Two air-driven racks turn this shaft, which drives a valve below and a switch box above. Heights are from the racks' centre. The racks are module 2, 20 degrees, 38 mm wide, with reference lines 16.6 mm either side of the axis; 25.1 mm of travel must give a quarter turn. The housing's lower bore is 40 mm, starting at -51.5 mm, and needs a bearing band and O-ring. The valve's 16.9 mm square stem enters to -36.5 mm. A stop cam with a 22.6 mm square hole sits from 20.5 to 36 mm. Bushes of 22 mm bore lie between 36.3 and 55 mm, with an O-ring of 21.5 mm bore between them; a 1 mm washer tops them. It enters from below. Its outdoor end, at 73.5 mm, has a 4 x 4 mm slot and position cap. Air at 8 bar gives 129 Nm and 700 N downward. Yearly need: 5,000.

A quarter turn for 25.1 mm of rack means a rolling radius of 16 mm, so 16 teeth of module 2. That few would be slightly undercut; a profile shift of 0.3 avoids it and suits the racks' reference lines. The teeth are 40 mm long, 1 mm beyond the racks at each side.

The shaft is turned from C45, hobbed, broached for the 17 mm socket and hardened for the teeth. Nickel protects the end that stands outdoors.

But for its waist, the shaft narrows upward, from 39.7 mm at the foot through 37.2 mm at the teeth to 14 mm at the top, so everything passes up through the housing. Four flats 22.5 mm apart drive the stop cam. On a smooth 14 mm end the position cap, which is pressed on, would hold by friction alone and lose its grip as the plastic relaxes. So the top 3.5 mm has a cross knurl of 1 mm pitch, rolled before the end's flats and slot are milled. It measures 14 mm over its crests, so the cap's socket stays as it is.

A circlip in a 19.9 mm seat holds the shaft against the 700 N. The upper O-ring, 21.5 mm inside, passes that seat untouched, then slides up an 18 degree lead-in onto the 21.9 mm journal.

CAD program (CadQuery, mm):

```python
"""Pinion."""

from math import acos, cos, pi, radians, sin, tan
import cadquery as cq

THREAD_D, THREAD_PITCH, TAP_DRILL, THREAD_DEPTH = 6, 1, 5, 12
POINT = 140  # drill point
GROOVE_W = 2.5
GROOVE_H = 1.6
LEAD_ANGLE = radians(18)
LEAD_W = 0.6
LEAD_L = LEAD_W / tan(LEAD_ANGLE)
REGISTER_H = 3
SQUARE = 17
ACT_BASE = -54.5
ACT_TOP = 53.5
PINION_TOP, DRIVE_D, DRIVE_AF, DRIVE_H, DRIVE_SLOT = ACT_TOP + 20, 14, 10, 10, 4
KNURL_H, KNURLS = 3.5, 44  # cross knurl for the position cap, pitch 1, DRIVE_D over its crests
MODULE, TEETH, SHIFT, BACKLASH, PRESSURE, GEAR_W = 2, 16, 0.3, 0.08, radians(20), 40
PITCH_R = MODULE * TEETH / 2
TIP_R, ROOT_R = (PITCH_R + MODULE * (SHIFT + k) for k in (1, -1.25))
PINION_FOOT = ACT_BASE + REGISTER_H
LOW_D, LOW_TOP, LOW_SEAL_Z, LOW_BAND_Z, SOCKET_H, SOCKET_PILOT = 40, -37, -48.5, -45.5, 17, 17.5
HIGH_D = 22
BUSH_LIP = 1.5
CLIP_Z = ACT_TOP + BUSH_LIP + 1
CLIP_D, CLIP_TOP, HIGH_TOP = 20, CLIP_Z + 5, ACT_TOP + BUSH_LIP - 0.3  # the upper O-ring passes the circlip's seat untouched
CAM_Z = 20.5
CAM_T = 15.5
CAM_AF = 22.5
CAM_SEAT_D = 26
CAM_TURN = 45  # a flat of the square, not a corner, lies behind each stop face
BAND_T = 1.5
BAND_W = 4


def polar(r, a):
    return r * cos(a), r * sin(a)


def turned(points):
    """Revolves (radius, place along the axis) points."""
    return cq.Workplane("XZ").polyline(points).close().revolve(360, (0, 0, 0), (0, 1, 0))


def groove(root_r, start, width):
    return turned([(root_r, start), (root_r + 4, start), (root_r + 4, start + width), (root_r, start + width)])


def flats(z, height, x=50, y=50, turn=0):
    return (cq.Workplane("XY", origin=(0, 0, z)).transformed(rotate=(0, 0, turn))
            .circle(40).rect(x, y).extrude(height))


def pinion_section():
    base = PITCH_R * cos(PRESSURE)
    involute = lambda r: tan(acos(base / r)) - acos(base / r)
    half = (MODULE * (pi / 2 + 2 * SHIFT * tan(PRESSURE)) - BACKLASH) / (2 * PITCH_R) + involute(PITCH_R)
    radii = [base + (TIP_R - base) * k / 5 for k in range(6)]
    flank = [(ROOT_R, half + 0.03)] + [(r, half - involute(r)) for r in radii]
    step = 2 * pi / TEETH
    section = cq.Workplane("XY").moveTo(*polar(ROOT_R, -flank[0][1]))
    for a in (k * step for k in range(TEETH)):
        rise = [polar(r, a - w) for r, w in flank]
        fall = [polar(r, a + w) for r, w in reversed(flank)]
        section = (section.spline(rise[1:], includeCurrent=True)
                   .threePointArc(polar(TIP_R, a), fall[0])
                   .spline(fall[1:], includeCurrent=True)
                   .threePointArc(polar(ROOT_R, a + step / 2), polar(ROOT_R, a + step - flank[0][1])))
    return section.close()


HIGH_R, LOW_R, WAIST_R = HIGH_D / 2 - 0.05, LOW_D / 2 - 0.15, 14
PINION_PROFILE = [(DRIVE_D / 2 - 0.5, PINION_TOP), (DRIVE_D / 2, PINION_TOP - 0.5), (DRIVE_D / 2, CLIP_TOP),
                  (CLIP_D / 2 - 0.6, CLIP_TOP), (CLIP_D / 2 - 0.05, CLIP_TOP - 1), (CLIP_D / 2 - 0.05, HIGH_TOP),
                  (HIGH_R - LEAD_W, HIGH_TOP), (HIGH_R, HIGH_TOP - LEAD_L), (HIGH_R, CAM_Z + CAM_T - 0.5), (CAM_SEAT_D / 2 - 0.5, CAM_Z + CAM_T - 0.5),
                  (CAM_SEAT_D / 2, CAM_Z + CAM_T - 1), (CAM_SEAT_D / 2, CAM_Z), (WAIST_R, CAM_Z),
                  (WAIST_R, LOW_TOP), (LOW_R - 0.5, LOW_TOP), (LOW_R, LOW_TOP - 1), (LOW_R, PINION_FOOT)]
PINION_GROOVES = {"circlip": (CLIP_D / 2 - 0.5, CLIP_Z, 1.3),  # DIN 471 for a shaft of 20
                  "bearing band": (LOW_D / 2 - BAND_T, LOW_BAND_Z, BAND_W),
                  "lower O-ring": (LOW_D / 2 - GROOVE_H, LOW_SEAL_Z - GROOVE_W / 2, GROOVE_W)}

p = turned([(0, PINION_TOP), *PINION_PROFILE, (0, PINION_FOOT)])
p = p.union(pinion_section().extrude(GEAR_W / 2, both=True))
for g in PINION_GROOVES.values():
    p = p.cut(groove(*g))
p = p.cut(flats(CAM_Z, CAM_T, CAM_AF, CAM_AF, CAM_TURN))
p = p.cut(flats(PINION_TOP - DRIVE_H, DRIVE_H, x=DRIVE_AF))
p = p.cut(cq.Workplane("XY", origin=(0, 0, PINION_TOP - DRIVE_SLOT))
          .box(DRIVE_SLOT, DRIVE_D, DRIVE_SLOT, centered=(True, True, False)))

# the knurl's grooves along the shaft, then those round it
knurl = [polar(DRIVE_D / 2 - 0.4 + 0.5 * (k % 2), k * pi / KNURLS) for k in range(2 * KNURLS)]
p = p.cut(cq.Workplane("XY", origin=(0, 0, PINION_TOP - KNURL_H)).circle(DRIVE_D).polyline(knurl).close().extrude(KNURL_H))
for z in (PINION_TOP - 1, PINION_TOP - 2, PINION_TOP - 3):
    p = p.cut(turned([(DRIVE_D / 2 - 0.25, z), (DRIVE_D / 2 + 0.75, z - 1), (DRIVE_D / 2 + 0.75, z + 1)]))

# the tapped hole is drilled deeper than its thread
thread_end = PINION_TOP - THREAD_DEPTH
drill_end = thread_end - 2 * THREAD_PITCH
p = p.cut(turned([(0, PINION_TOP), (THREAD_D / 2, PINION_TOP), (THREAD_D / 2, thread_end), (TAP_DRILL / 2, thread_end),
                  (TAP_DRILL / 2, drill_end), (0, drill_end - TAP_DRILL / 2 / tan(radians(POINT / 2)))]))

# square socket over its pilot hole
pilot_end = PINION_FOOT + SOCKET_H + 3
p = p.cut(turned([(0, PINION_FOOT), (SOCKET_PILOT / 2, PINION_FOOT), (SOCKET_PILOT / 2, pilot_end),
                  (0, pilot_end + SOCKET_PILOT / 2 / tan(radians(POINT / 2)))]))
p = p.cut(cq.Workplane("XY", origin=(0, 0, PINION_FOOT)).rect(SQUARE, SQUARE).extrude(SOCKET_H).edges("|Z").fillet(1))

result = p
```
